Ratings and a warning about spring energy must stay readable for decades on top of an outdoor relief valve. The plate lies on a flat steel cover, round an indicator guide whose 21 mm pilot passes through it. The guide's 42 mm foot clamps it with three M3 screws on 15.5 mm radius, at 30°, 150° and 270°. A switch box hangs 1 mm above the cover on one side, and its nearest feet begin 37.7 mm from the guide's axis. 3,000 plates are wanted a year.

The plate needs no strength, only a lasting surface and little thickness. It is laser cut from 0.5 mm aluminium 5052 and black anodised, which suits marking and weather. At 0.5 mm it leaves half of the 1 mm gap under the switch box free.

The outline is a 74 mm circle, 0.7 mm clear of the box's feet. Outside the guide's foot this leaves a ring 16 mm wide for the text, part of it under the box. The 21.5 mm centre hole passes the pilot, and three 3.4 mm holes pass the guide's screws, so the plate needs no fixings of its own and cannot turn.

The part in build123d (millimetres):

```python
"""Rating plate."""

from math import cos, radians, sin
from build123d import *

LABEL_D, LABEL_T = 74, 0.5
GUIDE_SCREW_R = 15.5
PILOT_D = 21


def circle_of(radius, count, start=0):
    return [(radius * cos(radians(start + 360 * k / count)), radius * sin(radians(start + 360 * k / count))) for k in range(count)]


GUIDE_HOLES = circle_of(GUIDE_SCREW_R, 3, 30)


def ring(outside, inside, height):
    with BuildPart() as body:
        with BuildSketch():
            Circle(outside / 2)
            Circle(inside / 2, mode=Mode.SUBTRACT)
        extrude(amount=height)
    return body.part


with BuildPart() as label:
    add(ring(LABEL_D, PILOT_D + 0.5, LABEL_T))
    with Locations(GUIDE_HOLES):
        Hole(1.7)

result = label.part
```
